Two of these pistons, facing each other half a turn apart, drive the pinion of an air actuator. Sizes are in mm; the pinion's axis crosses the cylinder's at right angles.
- Cylinder: 63 bore, 126 long, centred on the pinion and capped at both ends.
- Pinion: 18 teeth, module 1.5, 20 degrees, each tooth 0.1 thin for backlash, toothed from 15 below the cylinder's axis to 20 above. Over that a stop cam sweeps a radius of 21.5.
- Travel: 21.2 for the quarter turn, and 1.18 more at each end for 5 degrees of trim. The pistons must never touch each other.
- Air at up to 8 bar on either face: 0.8 × 3,117 = 2.5 kN through the teeth, reversing each cycle, for 180,000 cycles.
- A sliding pad of 24 × 26 backs the teeth. It lies on a flat 27.5 from the cylinder's axis, with a plug of 13 × 22, 2.5 deep. When shut, its centre is 12 past the pinion.
- 12,000 a year.

At 12,000 a year a die pays, and casting head and rack together in A380 avoids a joint that would see 2.5 kN in both directions. The grooves and teeth are machined.

The head is 62.6 mm across and 12 mm thick, with room for an O-ring and a guide band. The band keeps the metal at least 0.15 mm off the bore. The O-ring's 2.65 mm cord is squeezed into 2.2 mm, about 17%.

The rack is 53 mm long, flush with the pad's end. Shut, it ends 3 mm from the opposite head, and with full trim 0.64 mm. The play in the teeth lets each piston go 0.1 mm further, so 0.44 mm remains. A rack of 53.5 mm would be too long: with full trim it would end 0.14 mm from the head, and with that play the two could touch, 0.06 mm before the trimmed stop is reached. The rack blends into the head with a 5 mm radius, because the load reverses there. The first tooth gap is the fatigue risk: an estimated 155 MPa at 8 bar, to be tested.

The head is hollowed to a 4 mm web with crossed ribs, and the rack has two pockets in its back. Two small cores thin the junction, which could otherwise hide voids. One pocket also takes the pad's plug.

The part in build123d (millimetres):

```python
"""Piston. The origin is on the cylinder's axis at the head's inner face, with Z outward and the rack on +X. Shut, the pinion's axis is at Z = -28."""

from math import pi, radians, tan
from build123d import *

X, Y, Z = Vector(1, 0, 0), Vector(0, 1, 0), Vector(0, 0, 1)
CUT = Mode.SUBTRACT
SIDES = (1, -1)
PRESSURE_ANGLE = 20
CYLINDER_D = 63
MODULE, TEETH, BACKLASH, FACE_W = 1.5, 18, 0.1, 28
PITCH_R, RACK_PITCH = MODULE * TEETH / 2, MODULE * pi
RING_SIDE_PLAY = 0.2
PISTON_X, PISTON_R, PISTON_T, PISTON_WEB, PISTON_HOLLOW_R = 28, 31.3, 12, 4, 26
PISTON = [(PISTON_R - 0.4, PISTON_T), (PISTON_R, PISTON_T - 0.8), (PISTON_R, 0)]
PISTON_SEAL, PISTON_BAND = (58.6, 3.3, 3.5), (59.9, 8.5, 4 + RING_SIDE_PLAY)  # root diameter, middle, width
RACK_L, RACK_TIP, RACK_BACK, RACK_DRAFT, RACK_ROOT_R = 53, PITCH_R - MODULE, 27.5, 0.8, 5
RACK_GAPS = [-PISTON_X + (k + 0.5) * RACK_PITCH for k in range(-6, 2)]
RACK_POCKET, RACK_POCKET_DEPTH, RACK_POCKETS = (13, 22), 9.5, (-40, -13.5)
ROOT_CORES, ROOT_CORE_D, ROOT_CORE_DEPTH = [(17.5, s * 9) for s in SIDES], 4, 6  # keep the rack's root free of voids


def level(z, x=0, y=0):
    return Plane((x, y, z), X, Z)


def across(x, y=0, z=0):
    return Plane((x, y, z), Y, X)


def revolved(points, on=Plane.XY, mode=Mode.ADD):
    """Revolves a closed (radius, height) outline about the normal of a plane."""
    with BuildSketch(Plane(on.origin, on.x_dir, -on.y_dir)) as half:
        Polygon(*points, align=None)
    revolve(half.sketch, Axis(on.origin, on.z_dir), mode=mode)


def turned(profile, on=Plane.XY, mode=Mode.ADD):
    revolved([(0, profile[0][1]), *profile, (0, profile[-1][1])], on, mode)


def boss(on, d, height, draft=0, mode=Mode.ADD):
    """A round boss or pocket that narrows away from its plane."""
    turned([(d / 2, 0), (d / 2 - abs(height) * tan(radians(draft)), height)], on, mode)


def grooved(*grooves):
    for d, z, width in grooves:
        revolved([(d / 2, z - width / 2), (d + 5, z - width / 2), (d + 5, z + width / 2), (d / 2, z + width / 2)], mode=CUT)


def edges_at(builder, axis, value):
    """The edges that lie in one plane square to an axis."""
    along = lambda p: abs(p.dot(axis) - value) < 1e-4
    return builder.edges().filter_by(lambda e: all(along(e @ t) for t in (0, 0.3, 0.6)))


def piston_casting(head=PISTON):
    with BuildPart() as part:
        boss(Plane.XY, 2 * CYLINDER_D, PISTON_T)
        with BuildSketch(across(RACK_TIP)):
            Trapezoid(FACE_W, RACK_L, 90 - RACK_DRAFT, rotation=180, align=(Align.CENTER, Align.MIN))
        extrude(amount=RACK_BACK - RACK_TIP)
        fillet(edges_at(part, Z, 0).filter_by(GeomType.LINE).sort_by(Axis.X)[:-1], RACK_ROOT_R)  # the rack's face and flanks blend into the head
        turned([*head, (PISTON_R, -RACK_L)], mode=Mode.INTERSECT)
        with BuildSketch(level(head[0][1])) as hollows:
            Circle(PISTON_HOLLOW_R)
            for angle in (45, -45):
                Rectangle(CYLINDER_D, 3, rotation=angle, mode=CUT)
            fillet(hollows.vertices(), 2.5)
        extrude(amount=PISTON_WEB - head[0][1], taper=3.5, mode=CUT)
        fillet(edges_at(part, Z, PISTON_WEB), 1)
        for x, y in ROOT_CORES:
            boss(level(PISTON_WEB, x, y), ROOT_CORE_D, -ROOT_CORE_DEPTH, 5, CUT)
        fillet(edges_at(part, Z, PISTON_WEB - ROOT_CORE_DEPTH), 1)
        with BuildSketch(*[across(RACK_BACK, 0, z) for z in RACK_POCKETS]):
            RectangleRounded(*RACK_POCKET, 3)
        extrude(amount=-RACK_POCKET_DEPTH, taper=3.5, mode=CUT)
        fillet(edges_at(part, X, RACK_BACK - RACK_POCKET_DEPTH), 1)
    return part.part


with BuildPart() as part:
    add(piston_casting())
    grooved(PISTON_SEAL, PISTON_BAND)
    gap = [(x, RACK_PITCH / 4 + BACKLASH / 2 + (PITCH_R - x) * tan(radians(PRESSURE_ANGLE))) for x in (PITCH_R + 1.25 * MODULE, RACK_TIP)]
    with BuildSketch(Plane.XZ), Locations(*[(0, z) for z in RACK_GAPS]):
        Polygon(*gap, *[(x, -z) for x, z in gap[::-1]], align=None)
    extrude(amount=FACE_W, both=True, mode=CUT)

result = part.part
```
